On top of a robot's forearm sits a plate, 256 × 86 mm, with a pneumatic valve block of 110 × 60 × 58 mm in its middle. It needs a cover against knocks and direct spray; it need not be watertight. The datum is the plate's top face and centre. Two posts with M5 threads stand 75 mm to the front and rear, with their tops at 79 mm. At the front end two hoses of up to 16 mm pass in grommets for 22 mm holes in 2 mm sheet, 19 mm either side of the middle and 23 mm up. At the rear an M22 silencer sits in the middle, also 23 mm up, and an 8 mm tube joins it to the valve block. The arm starts and stops all day, so nothing may rattle. Fitters take the cover off for service. 300 a year.

The grommets suit 2 mm sheet, so I cut the cover from DC01 of that thickness and bend four flaps down from the top. It measures 256 × 86 × 80 mm, the same outline as the plate. With its top on the posts, the lower edge hangs 1 mm clear of the plate, so the posts alone carry it, and two screws hold it there.

The corners stay open, which saves welding; a shower is kept off, a jet is not. The long side flaps are 248 mm and would be free to shake. Four 5.5 mm holes near the front end therefore take two M5 stays that tie the flaps together. The stays cross 40 and 58 mm above the cover's edge, both over the hoses. At the rear and below the stays the flaps stay free, so rattle is to be tested.

With closed front holes, or a stay under the hoses, the cover would not come off for service when its two screws are out. A slot 20 mm wide therefore opens each front hole down to the lower edge. It still holds the 22 mm grommets up, and they squeeze through it when the cover is lifted. Each slot stays open for some 8 mm under its grommet, where spray would come in, so I ask the plate's designer for an angle 70 mm long and 10 mm high, glued to the plate 2 mm behind the front flap. The front lifts, and then the silencer's tube can be unplugged.

Two 5.5 mm holes over the posts, two of 22 mm in front and one of 23 mm behind complete the blank. It is tumbled and then powder-coated. A coat of some 0.08 mm would narrow a rear hole of 22 mm to about 21.84 mm, and the silencer's M22 thread, up to 21.97 mm across, would not go in. The hole of 23 mm is still about 22.84 mm when coated, which leaves the thread 0.87 mm.

CAD program (build123d, mm):

```python
"""Valve hood. z = 0 is its lower edge, 1 mm above the plate's top face; the front is at +x."""

import math
from typing import NamedTuple
from build123d import *

PITCH = {3: 0.5, 4: 0.7, 5: 0.8, 6: 1, 8: 1.25, 10: 1.5, 12: 1.75, 16: 2}
CLEAR = {3: 3.4, 4: 4.5, 5: 5.5, 6: 6.6, 8: 9, 10: 11, 12: 13.5, 16: 18}
POINT = 0.3  # length of a drill's point, in diameters


class Holes(NamedTuple):
    """A pattern of holes that go down from a plane. kind: drill, tap or ream; head: a counterbore (d, depth) or a countersink (d,); gallery: how deep the core drill runs on."""

    plane: Plane
    spots: list
    d: float
    depth: float
    kind: str = "drill"
    through: bool = False
    head: tuple = ()
    fine: float = 0
    gallery: float = 0

    @property
    def pitch(self):
        return self.fine or PITCH[self.d]

    @property
    def core(self):
        return round(self.d - self.pitch + 0.001, 1) if self.kind == "tap" else round(self.d - 0.2, 1) if self.kind == "ream" else self.d

    @property
    def drilled(self):
        return self.gallery or self.depth + (2 * self.pitch if self.kind == "tap" else 1.5 if self.kind == "ream" else 0)

    def places(self, lift=0):
        return [self.plane.location * Pos(x, y, lift) for x, y in self.spots]


def top(z, x=0, y=0):
    return Plane((x, y, z), (1, 0, 0), (0, 0, 1))


def near(y, x=0, z=0):
    return Plane((x, y, z), (1, 0, 0), (0, -1, 0))


VALVE_L = 256
VALVE_W = 86
VALVE_T = 8
HOOD_H = 80
HOOD_T = 2
POST_PITCH = 150
HOOD_PORT_Z, HOOD_PORT_Y, HOOD_PORT_D = 22, 19, 22
HOOD_SLOT = 20  # opens each front hole to the lower edge, so that the hood lifts off its hoses
SILENCER_HOLE = 23  # lets an M22 thread through when it is powder-coated
HOOD_STAYS = [(114, 58), (114, 40)]  # tie the two side flaps together, above the hoses
VALVE_POSTS = Holes(top(VALVE_T), [(POST_PITCH / 2, 0), (-POST_PITCH / 2, 0)], 5, VALVE_T, "tap", True)


def rounded_polygon(points):
    """A closed outline through points (x, y), or (x, y, r) for a rounded corner."""
    stops = []
    for before, here, after in zip(points[-1:] + points[:-1], points, points[1:] + points[:1]):
        corner = Vector(here[:2])
        if len(here) == 2:
            stops.append((corner, corner, None))
            continue
        back, on = (Vector(before[:2]) - corner).normalized(), (Vector(after[:2]) - corner).normalized()
        half = math.acos(back.dot(on)) / 2
        a, b = corner + back * (here[2] / math.tan(half)), corner + on * (here[2] / math.tan(half))
        stops.append((a, b, Edge.make_three_point_arc(a, corner + (back + on).normalized() * (here[2] / math.sin(half) - here[2]), b)))
    return Wire([edge for (_, b, bend), (a, _, _) in zip(stops, stops[1:] + stops[:1]) for edge in (bend, Edge.make_line(b, a)) if edge])


def spun(profile, plane=Plane.XY):
    """A profile of (r, z) turned about the plane's z."""
    return plane * Solid.revolve(Plane.XZ * Face(rounded_polygon(profile)), 360, Axis.Z)


def cut_holes(*patterns):
    for holes in patterns:
        r, core, above = holes.d / 2, holes.core / 2, 1.5
        mouth = [(r, above)]
        if len(holes.head) == 2:
            mouth = [(holes.head[0] / 2, above), (holes.head[0] / 2, -holes.head[1]), (r, -holes.head[1])]
        elif holes.head:
            mouth = [(holes.head[0] / 2 + above, above), (r, r - holes.head[0] / 2)]
        if holes.through:
            foot = [(r, -holes.depth - 0.5), (0, -holes.depth - 0.5)]
        else:
            foot = [(r, -holes.depth), *([(core, -holes.depth), (core, -holes.drilled)] if core < r else []), (0, -holes.drilled - POINT * holes.core)]
        tool = spun([(0, above), *mouth, *foot])
        add([place * tool for place in holes.places()], mode=Mode.SUBTRACT)


t, z = HOOD_T, HOOD_H
with BuildPart() as part:
    for plane, span, width in ((Plane.XZ, VALVE_L / 2, VALVE_W / 2), (Plane.YZ, VALVE_W / 2, VALVE_L / 2)):
        outside = [(span, 0), (span, z, 2 * t), (-span, z, 2 * t), (-span, 0)]
        inside = [(t - span, 0), (t - span, z - t, t), (span - t, z - t, t), (span - t, 0)]
        extrude(plane * Face(rounded_polygon(outside + inside)), width - 2 * t, both=True)
    cut_holes(Holes(top(z), VALVE_POSTS.spots, CLEAR[5], t, through=True))
    cut_holes(Holes(Plane.YZ.offset(VALVE_L / 2), [(HOOD_PORT_Y, HOOD_PORT_Z), (-HOOD_PORT_Y, HOOD_PORT_Z)], HOOD_PORT_D, t, through=True))
    with Locations((VALVE_L / 2, HOOD_PORT_Y, 0), (VALVE_L / 2, -HOOD_PORT_Y, 0)):
        Box(3 * t, HOOD_SLOT, 2 * HOOD_PORT_Z, mode=Mode.SUBTRACT)
    cut_holes(Holes(Plane.YZ.offset(t - VALVE_L / 2), [(0, HOOD_PORT_Z)], SILENCER_HOLE, t, through=True))
    cut_holes(Holes(near(-VALVE_W / 2), HOOD_STAYS, CLEAR[5], VALVE_W, through=True))

result = part.part
```
